This column carries a robot arm above its base. Take the top of the sole plate and the column's centre line as datum. The top plate's underside is 913 mm up; both plates are mild steel.

Around the foot are eight M16 bolts, at (±136, ±60) and (±60, ±136), with 24 mm heads. Four M12 threads for the arm go through the top plate on a 158 mm square, and must stay clear of the column's walls.

The arm brings 1,400 N m of bending at its peak and 1.2 kN of weight. At 1.7 m reach, the column may add 0.5 mm of sag.

The arm's cable hangs inside in a loop. It enters through a rubber grommet for a 50 mm hole, centred on the rear face 590 mm up. A connector hangs on the same face by two M5 screws, 432 mm up and 26 mm either side of centre; they need 8 mm of thread. Indoors, 300 a year.

Stiffness decides the section, because stress is only about 4 MPa. A 200 x 200 x 8 box tube has a second moment of about 3.62e7 mm⁴. Under 1,400 N m it turns by 1.4e6 x 913 / (210,000 x 3.62e7) = 0.17 mrad, which is 0.29 mm at 1.7 m.

The outside stays 24 mm from the nearest bolt heads. The inside is 184 mm square, so the arm's threads, at 79 mm from centre, open inside the walls, and the cable loop has room to hang.

The 8 mm wall also gives the connector's M5 screws their full thread, with no nuts inside a closed tube.

S235 welds readily to both plates. The tube is sawn to 913 mm, then drilled with one 50 mm hole and two for the M5 threads, all in the same face. A column folded from plate would need a long seam weld and could twist.

CAD program (build123d, mm):

```python
"""Pedestal column."""

from functools import cache
from build123d import *

DOWN = (Align.CENTER, Align.CENTER, Align.MAX)
DECK = 190
SOLE_T = 20
COLUMN = 200
COLUMN_WALL = 8
TOP_T = 25
HARNESS_Z = 800
HARNESS_HOLE = 50
ARM_SOCKET_DROP = 150
ARM_SOCKET_SCREWS = [(-26, -8), (26, -8)]
CAB_TOP = 1150
SHEET = 2


def spots(points, z=0.0):
    return [Pos(x, y, z) for x, y in points]


def drill(places, d, depth):
    """Holes that go down from each place."""
    with Locations(*places):
        Cylinder(d / 2, depth, align=DOWN, mode=Mode.SUBTRACT)


def wall(origin, outward):
    """An upright face: z out of it, y up."""
    return Location(Plane(origin, x_dir=Vector(0, 0, 1).cross(Vector(outward)), z_dir=outward))


SOLE_TOP = DECK + SOLE_T
PEDESTAL_TOP = CAB_TOP - SHEET
HARNESS_AT = wall((-COLUMN / 2, 0, HARNESS_Z - SOLE_TOP), (-1, 0, 0))  # on the column
ARM_SOCKET_AT = HARNESS_AT * Pos(0, -ARM_SOCKET_DROP)


@cache
def make_column():
    with BuildPart() as column:
        with BuildSketch():
            RectangleRounded(COLUMN, COLUMN, 2 * COLUMN_WALL)
            RectangleRounded(COLUMN - 2 * COLUMN_WALL, COLUMN - 2 * COLUMN_WALL, COLUMN_WALL, mode=Mode.SUBTRACT)
        extrude(amount=PEDESTAL_TOP - TOP_T - SOLE_TOP)
        drill([HARNESS_AT], HARNESS_HOLE, COLUMN_WALL)
        drill([ARM_SOCKET_AT * at for at in spots(ARM_SOCKET_SCREWS)], 5, COLUMN_WALL)
    return column.part


result = make_column()
```
